This is the body of an RJ45 plug on a network patch cord. Positions in mm: back from the body's front, up from its contact face.

- Jack, IEC 60603-7: body 11.68 × 6.60 for the first 12; latch 6.10 wide at its shoulders, then 3.25; shoulders 5.89 back, 2.77 above the body, 1.45 when pressed.
- Cable: 5.8 round, axis 2.6 up, jacket ends 13.5 back.
- Wire guide: 8.9 × 3.5, from 4.7 to 9.0 back, centre 3.55 up.
- Eight 1.0 wires, 1.02 pitch, alternately 3.35 and 4.30 up.
- Contact blades: 0.38 thick, edges 0.58 up; shanks 0.8–2.2 back (low wires) and 2.2–3.6 (high).
- A soft boot, moulded on later, must grip the rear.
- Cable pull 89 N, latch pull 50 N, 750 matings.
- UL 94 V-0. The shop fills no long wall under 1 mm.
- 2,000,000 a year.

One moulding does it all: body, latch and cable grip. Clear V-0 polycarbonate is springy enough for the latch and insulates the contacts.

The latch leaf is about 1.1 mm thick, so that it fills. An oval relief in the nose and a short hollow under the leaf ease the strain at its root. The lever's tip stops on the roof, with the shoulders at an estimated 1.54 mm; that misses 1.45 mm, and the plug's play in the jack must cover the rest.

Blade slots are 0.37 mm wide, a 0.01 mm press. The guide's seat is 9.1 × 3.7 mm, and the wire channels are 1.1 mm with coned mouths.

The cable pull goes to a 6.4 mm wide wedge on a 0.3 mm strap, moulded open in a floor window. Crimping turns it 50°, its ridge bites 2 mm into the jacket, and its heel lands on the window's rear lip. Moulded in its crimped place, the wedge would merge with the lip at its heel, and the plug would take no cable. So the 1.2 mm long strap is moulded straight, and the wedge hangs about 1.7 mm below the floor until it is crimped. The window and two 1 mm roof holes give the boot its grip.

CAD program (FreeCAD, mm):

```python
"""Plug housing."""

import FreeCAD as App
import Part
from FreeCAD import Vector
from math import cos, radians, sin, sqrt, tan

DRAFT = 0.6
SLOPE = tan(radians(DRAFT))
PLUG_W, PLUG_H = 11.68, 6.6
PITCH = 1.02
GROOVE_W = 0.56
LATCH_W, LEVER_W = 6.1, 3.25
STOP_Y, LEDGE_Z = 0.1, PLUG_H - 2.06  # the stop faces stand back by a small ledge only
SHOULDER_Y, SHOULDER_H = 5.89, 2.77
NOSE_Y, TIP_Y = -2.3, 15.5
STEP_Y, REAR_Y = 12.5, 21.5
REAR_H, EDGE_R, CHIN_R = 8, 0.5, 0.8
BASE_Z, AXIS_Z = PLUG_H - REAR_H, PLUG_H - REAR_H / 2
GROOVE_L, GROOVE_D, GROOVE_H = 4, 0.85, 3.3
RIB_Z = 0.1  # the ribs between the grooves end short of the contact face
KEY_D, KEY_X, KEY_Y = 1, 2.3, 18.5
CAVITY_W, CAVITY_H, FLOOR_R, ROOF_R, MOUTH = 9.5, 6, 1.5, 1, 0.3  # the cable opening and its chamfer
FUNNEL_W, FUNNEL_H, FUNNEL_Z = 9.3, 5.2, 2.9  # the step up to it stops the jacket
CHANNEL_D, CHANNEL_Y = 1.1, 0.7
LEAD_D, LEAD_L = 1.35, 0.3  # the coned mouths of the channels
POCKET_W, POCKET_Y, POCKET_L, POCKET_D = 8.4, 5.5, 3.5, 0.6  # cores out the floor
LEAF_T, BOW_R = 1.05, 36  # the least wall that fills, so the leaf runs on round a relief in the nose
NOSE_R, RELIEF_L, RELIEF_H = 1, 1.2, 0.82  # the relief is a shallow oval, which leaves the nose its strength
RELIEF_Y, RELIEF_Z, ROOT_Z, NOSE_Z = NOSE_Y + LEAF_T + RELIEF_L / 2, PLUG_H, 6.8, 7.75
WAIST_Y, WAIST_Z, WAIST_L, WAIST_H, WAIST_ANGLE = 1.2, 7.12, 1.9, 0.52, 11  # a hollow under the leaf takes strain off its root
RAKE = 0.3  # the shoulders lean forward by as much as they swing back when pressed
RAMP_Y, LEVER_T = 4.4, 1.45
KNEE_Z, TIP_Z = 8.38, 11.3  # along the lever's underside
HINGE_Y, HINGE_L, HINGE_T = 14.4, 1.2, 0.3
HINGE_Z = AXIS_Z - CAVITY_H / 2 + (REAR_Y - HINGE_Y) * SLOPE - HINGE_T / 2
CLAMP_W, CLAMP_L, CLAMP_GAP = 6.4, 2.1, 0.4
HEEL_L, HEEL_D, HEEL_LAND = 1.65, 2.55, 0.4
LIP_Y, LIP_Z, LIP_RAMP = HINGE_Y + HINGE_L + CLAMP_L + CLAMP_GAP, -0.85, 0.4  # the window's rear edge
ROWS = (3.35, 4.3)
PINS = [((pin - 3.5) * PITCH, ROWS[pin % 2]) for pin in range(8)]
BLADE_T, BLADE_GRIP = 0.38, 0.01
BLADE_Y = 0.3
SEAT_Z = 0.95
SPANS = {ROWS[0]: (0.8, 2.2, 3.3), ROWS[1]: (2.2, 3.6, 3.6)}  # start and end of the shank, end of the contact edge
BAR_W, BAR_H, THROAT_D = 9.1, 3.7, 1.06
BAR_Y0, BAR_Y1, BAR_Z = 4.7, 9, 3.55
BAR_RADII = (1.1, 0.3, 1.1, 1.1)  # one corner is squarer than the rest, so the wire guide goes in one way only
JACKET_Y = 13.5
FORWARD = Vector(0, -1, 0)


def prism(points, width):
    """A side profile of (y, z) points, extruded to a width centred on the plug."""
    outline = Part.makePolygon([Vector(-width / 2, y, z) for y, z in points + points[:1]])
    return Part.Face(outline).extrude(Vector(width, 0, 0))


def cross_edges(shape, y, z):
    """The edges that run across the plug at y, z."""
    return [
        edge for edge in shape.Edges
        if all(abs(v.Y - y) < 1e-5 and abs(v.Z - z) < 1e-5 for v in edge.Vertexes)
    ]


def rounded(w, h, radii, y, z):
    """A rectangle with a radius of its own at each corner: lower left, lower right, upper right, upper left.

    Its edges come in order, arcs and lines by turns.
    """
    corners = []
    for i, ((sx, sz), r) in enumerate(zip(((-1, -1), (1, -1), (1, 1), (-1, 1)), radii)):
        centre = Vector(sx * (w / 2 - r), y, z + sz * (h / 2 - r))
        angles = [radians(180 + 90 * i + a) for a in (0, 45, 90)]
        corners.append([centre + Vector(cos(a), 0, sin(a)) * r for a in angles])
    edges = []
    for corner, following in zip(corners, corners[1:] + corners[:1]):
        edges.append(Part.Arc(*corner).toShape())
        edges.append(Part.makeLine(corner[2], following[0]))
    return edges


def drafted(w, h, radii, y, z, length, draft):
    """A rounded bar that runs forward from y and narrows by the draft angle on every side."""
    inset = length * tan(radians(draft))
    rear = rounded(w, h, radii, y, z)
    front = rounded(w - 2 * inset, h - 2 * inset, [r - inset for r in radii], y - length, z)
    faces = [Part.Face(Part.Wire(rear)), Part.Face(Part.Wire(front))]
    for i, (a, b) in enumerate(zip(rear, front)):
        a0, a1 = a.valueAt(a.FirstParameter), a.valueAt(a.LastParameter)
        b0, b1 = b.valueAt(b.FirstParameter), b.valueAt(b.LastParameter)
        if i % 2 == 0:
            faces.append(Part.makeLine(a0, b0).revolve(a.Curve.Center, FORWARD, 90))
        else:
            faces.append(Part.Face(Part.makePolygon([a0, a1, b1, b0, a0])))
    return Part.Solid(Part.Shell(faces))


def make_leads(y):
    """Eight cones that lead the wires into their holes, forward from y."""
    return [Part.makeCone(LEAD_D / 2, THROAT_D / 2, LEAD_L, Vector(x, y, z), FORWARD) for x, z in PINS]


def make_cavity():
    """The room in a housing, from the rear: chamfered cable opening, funnel, wire guide's seat, wire channels."""
    corners = (FLOOR_R, FLOOR_R, ROOF_R, ROOF_R)
    opening = drafted(CAVITY_W, CAVITY_H, corners, REAR_Y, AXIS_Z, REAR_Y - JACKET_Y, DRAFT)
    mouth = drafted(
        CAVITY_W + 2 * MOUTH, CAVITY_H + 2 * MOUTH, [r + MOUTH for r in corners], REAR_Y, AXIS_Z, 2 * MOUTH, 30
    )
    seat = drafted(BAR_W, BAR_H, BAR_RADII, BAR_Y1, BAR_Z, BAR_Y1 - BAR_Y0, DRAFT)
    throat = Part.Wire(rounded(FUNNEL_W, FUNNEL_H, corners, JACKET_Y, FUNNEL_Z))
    bar = Part.Wire(rounded(BAR_W, BAR_H, BAR_RADII, BAR_Y1, BAR_Z))
    funnel = Part.makeLoft([throat, bar], True, True)
    channels = [
        Part.makeCylinder(CHANNEL_D / 2, BAR_Y0 - CHANNEL_Y, Vector(x, BAR_Y0, z), FORWARD) for x, z in PINS
    ]
    return opening.multiFuse([mouth, funnel, seat] + make_leads(BAR_Y0) + channels)


def make_windows():
    """The opening in the housing's floor in which the jacket clamp swings, and two holes in its roof that key the boot."""
    window = prism(
        [(HINGE_Y, BASE_Z), (LIP_Y + LIP_RAMP, BASE_Z), (LIP_Y, LIP_Z), (LIP_Y, AXIS_Z), (HINGE_Y, AXIS_Z)],
        CLAMP_W + 2 * CLAMP_GAP,
    )
    keys = [
        Part.makeCylinder(KEY_D / 2, REAR_H / 4, Vector(x, KEY_Y, PLUG_H), Vector(0, 0, -1))
        for x in (-KEY_X, KEY_X)
    ]
    return window.multiFuse(keys)


def make_clamp():
    """A wedge on a strap hinge, moulded open with the strap straight. Crimping swings its ridge into the jacket, and its blunt heel up the ramp and onto the lip."""
    half = HINGE_T / 2
    clamp = prism(
        [
            (-HINGE_T, -half),  # its root in the floor
            (HINGE_L, -half),
            (HINGE_L + HEEL_L, -HEEL_D),
            (HINGE_L + CLAMP_L, HEEL_LAND - HEEL_D),
            (HINGE_L + CLAMP_L, half),
            (-HINGE_T, half),
        ],
        CLAMP_W,
    )
    clamp.Placement = App.Placement(Vector(0, HINGE_Y, HINGE_Z), App.Rotation(Vector(1, 0, 0), -DRAFT))
    return clamp


def make_bow(front, rear):
    """An arc that sags below the line from front to rear."""
    chord = rear - front
    sag = BOW_R - sqrt(BOW_R**2 - (chord.Length / 2) ** 2)
    down = Vector(0, chord.z, -chord.y).normalize()
    return Part.Arc(front, (front + rear) * 0.5 + down * sag, rear).toShape()


def make_oval(y, z, length, height, angle=0):
    """An oval bar as wide as the latch, tilted up towards the rear by the angle."""
    centre = Vector(-LATCH_W / 2, y, z)
    a = radians(angle)
    major = centre + Vector(0, cos(a), sin(a)) * (length / 2)
    minor = centre + Vector(0, -sin(a), cos(a)) * (height / 2)
    outline = Part.Wire([Part.Ellipse(major, minor, centre).toShape()])
    return Part.Face(outline).extrude(Vector(LATCH_W, 0, 0))


def make_latch():
    """From the nose a bowed spring leaf, which lies flat when pressed, rises to the shoulders and goes on as the lever."""
    x = -LATCH_W / 2
    shoulder = Vector(x, SHOULDER_Y - RAKE, PLUG_H + SHOULDER_H)
    knee = Vector(x, SHOULDER_Y, KNEE_Z)
    nose = Vector(x, NOSE_Y, NOSE_Z)
    root = Vector(x, RELIEF_Y, ROOT_Z)
    foot = Part.makePolygon([
        nose,
        Vector(x, NOSE_Y, LEDGE_Z),
        Vector(x, STOP_Y, LEDGE_Z),
        Vector(x, STOP_Y, PLUG_H),
        Vector(x, RELIEF_Y, PLUG_H),
        root,
    ])
    outline = Part.Wire(
        [make_bow(root, knee), Part.makeLine(knee, shoulder), make_bow(nose, shoulder)] + foot.Edges
    )
    leaf = Part.Face(outline).extrude(Vector(LATCH_W, 0, 0))
    leaf = leaf.makeFillet(NOSE_R, cross_edges(leaf, NOSE_Y, NOSE_Z))
    leaf = leaf.cut(make_oval(RELIEF_Y, RELIEF_Z, RELIEF_L, RELIEF_H))
    leaf = leaf.cut(make_oval(WAIST_Y, WAIST_Z, WAIST_L, WAIST_H, WAIST_ANGLE))

    lever = prism(
        [(RAMP_Y, KNEE_Z), (SHOULDER_Y, KNEE_Z), (TIP_Y, TIP_Z), (TIP_Y, TIP_Z + LEAF_T), (SHOULDER_Y, KNEE_Z + LEVER_T)],
        LEVER_W,
    )
    lever = lever.makeFillet(EDGE_R, cross_edges(lever, TIP_Y, TIP_Z + LEAF_T))
    return leaf.fuse(lever)


def make_groove(x, length, top):
    """A groove up from the contact face that narrows by the draft; its length is measured at the top."""
    inset = top * SLOPE
    w, l = GROOVE_W / 2, length / 2
    groove = Part.makeWedge(-w, 0, -l - inset, -l, inset - w, w, top, l + inset, l, w - inset)
    groove.Placement = App.Placement(Vector(x, l, 0), App.Rotation(Vector(1, 0, 0), 90))
    return groove


def make_plug_housing():
    # Body: widest at the ledge, with the stop faces above it and a step underneath
    side = [(PLUG_W / 2 - abs(z - LEDGE_Z) * SLOPE, z) for z in (BASE_Z, LEDGE_Z, PLUG_H)]
    section = side + [(-x, z) for x, z in reversed(side)]
    outline = Part.makePolygon([Vector(x, REAR_Y, z) for x, z in section + section[:1]])
    housing = Part.Face(outline).extrude(FORWARD * REAR_Y)
    corners = [
        edge for edge in housing.Edges
        if abs(edge.Vertexes[0].Y - edge.Vertexes[1].Y) > 1 and abs(edge.Vertexes[0].Z - LEDGE_Z) > 1
    ]
    housing = housing.makeFillet(EDGE_R, corners)
    flank = prism(
        [(LEDGE_Z * SLOPE, 0), (STEP_Y, 0), (STEP_Y, BASE_Z), (REAR_Y, BASE_Z), (REAR_Y, PLUG_H),
         (STOP_Y, PLUG_H), (STOP_Y, LEDGE_Z), (0, LEDGE_Z)],
        2 * PLUG_W,
    )
    flank = flank.makeFillet(CHIN_R, cross_edges(flank, LEDGE_Z * SLOPE, 0))
    housing = housing.common(flank)

    housing = housing.cut(make_cavity()).cut(make_windows())
    housing = housing.cut(Part.makeBox(POCKET_W, POCKET_L, POCKET_D, Vector(-POCKET_W / 2, POCKET_Y, 0)))

    # Comb: for each contact a groove for the jack's spring wire, and a stepped, parallel slot that grips the blade and seats its toe
    housing = housing.cut(Part.makeBox(2 * PINS[-1][0], GROOVE_L, RIB_Z, Vector(-PINS[-1][0], 0, 0)))
    for length, top in [(GROOVE_L, GROOVE_D), (BLADE_Y, GROOVE_H)]:
        housing = housing.cut([make_groove(x, length, top) for x, _ in PINS])
    slot_w = BLADE_T - BLADE_GRIP
    for row, (front, rear, heel) in SPANS.items():
        for y0, y1, top in [(BLADE_Y, heel, SEAT_Z), (front, rear, row)]:
            slots = [
                Part.makeBox(slot_w, y1 - y0, top, Vector(x - slot_w / 2, y0, 0))
                for x, pin_row in PINS if pin_row == row
            ]
            housing = housing.cut(slots)

    return housing.fuse(make_latch()).fuse(make_clamp()).removeSplitter()


result = make_plug_housing()
Part.show(result)
```
